In a walking robot's hip, one drive rolls the whole leg sideways. This part joins that drive's output to two side plates that carry the leg's other drives. Build rate: 60 a year, used in rain and grit.

Datum: centre of the output face, z outward, y up, x across.

- Output: 38 mm pilot bore; six M5 threads on a 50 mm circle, the first on x; a 4 mm dowel on the same circle at +y, standing out 4 mm.
- Side plates: inner faces at x = ±22, each starting at z = 7.2 and 78 mm high. Each has 6.6 mm holes at y = ±32 and reamed 6 mm holes at y = ±11, all at z = 13.5. A notch of 6.5 mm radius at y = 0 clears a screw head.
- The leg's hubs turn beyond z = 33.
- Loads: 120 N m peak about z; up to 120 N m peak about x from each plate; 440 N of leg load, 66 mm out.
- The two plates' bores must stay in line.

Two interfaces lie close together here, so one milled block of aluminium 7075 joins them without a further joint. A round flange, 66 mm across and 7 mm thick, sits on the output and ends just short of the side plates. From there a 44 × 78 mm block runs to z = 20, well clear of the turning hubs.

Four M5 heads sink into 10 mm pockets down to the flange; two sit in notches in the sides. Cross holes pass between these pockets: the pins at y = ±11 and the plate screws at ±32 leave more than 2 mm of metal.

Each side has two M6 threads, 17 mm deep, so 10 mm stays solid between opposite holes. The 6 mm pin holes are reamed right through in one pass. One long pin can then locate both plates and keep their bores in line. If the pins carried a plate's 120 N m alone, each would take 120/0.022 = 5.5 kN; the screws share it.

The model, in OpenSCAD:

```openscad
// Hip yoke. z runs outward from the roll drive's output, y up.

$fn = 96;

HIP_GAP = 21;  // from the leg's plane to the outputs of the hip and knee drives
EDGE = 0.5;  // lead-in chamfer
PILOT_PLAY = 0.08;
CLEAR_5 = 5.5;
MOUNT_Z = 1;
PLATE = 8;  // the cheek or bulkhead that carries the drive
LINK_PCD = 50;
LINK_SCREWS = 6;
LINK_GRIP = 7;
PILOT_D = 38;
PILOT_H = 3;
DOWEL_D = 4;
HUB_D = 66;
YOKE_W = 2 * (HIP_GAP + MOUNT_Z);
YOKE_H = 78;
YOKE_T = 20;
YOKE_SCREW = [13.5, 32];  // z, y
YOKE_TAPPED = 17;
CHEEK_PIN_D = 6;
CHEEK_PIN_L = YOKE_W + 2 * PLATE;
CHEEK_PIN_Y = 11;
eps = 0.01;

module link_pilot() {
    r = (PILOT_D - PILOT_PLAY) / 2;
    rotate_extrude($fn = 180)
        polygon([
            [0, -PILOT_H],
            [r - EDGE, -PILOT_H],
            [r, -PILOT_H + EDGE],
            [r, eps],
            [0, eps]
        ]);
}

module link_circle() {
    for (i = [0 : LINK_SCREWS - 1])
        rotate([0, 0, i * 360 / LINK_SCREWS])
            translate([LINK_PCD / 2, 0, 0])
                children();
}

// Screw holes and dowel hole of a link
module link_holes() {
    link_circle()
        translate([0, 0, -eps])
            cylinder(d = CLEAR_5, h = YOKE_T + 2 * eps);
    translate([0, LINK_PCD / 2, -eps])
        cylinder(d = DOWEL_D, h = YOKE_T + 2 * eps);
}

module yoke() {
    difference() {
        union() {
            cylinder(d = HUB_D, h = LINK_GRIP, $fn = 180);
            translate([0, 0, LINK_GRIP])
                linear_extrude(YOKE_T - LINK_GRIP)
                    offset(r = 2)
                        square([YOKE_W - 4, YOKE_H - 4], center = true);
            link_pilot();
        }

        link_holes();

        // room for the heads of the link screws
        link_circle()
            translate([0, 0, LINK_GRIP])
                cylinder(r = 5, h = YOKE_T - LINK_GRIP + eps);

        // tapped holes for the cheeks
        for (i = [-1, 1], j = [-1, 1])
            translate([i * (YOKE_W / 2 - YOKE_TAPPED), j * YOKE_SCREW[1], YOKE_SCREW[0]])
                rotate([0, i * 90, 0])
                    cylinder(r = 3, h = YOKE_TAPPED + eps);

        // each pin passes both cheeks, and keeps their drives in line
        for (side = [-1, 1])
            translate([-CHEEK_PIN_L / 2, side * CHEEK_PIN_Y, YOKE_SCREW[0]])
                rotate([0, 90, 0])
                    cylinder(d = CHEEK_PIN_D, h = CHEEK_PIN_L);
    }
}

yoke();
```
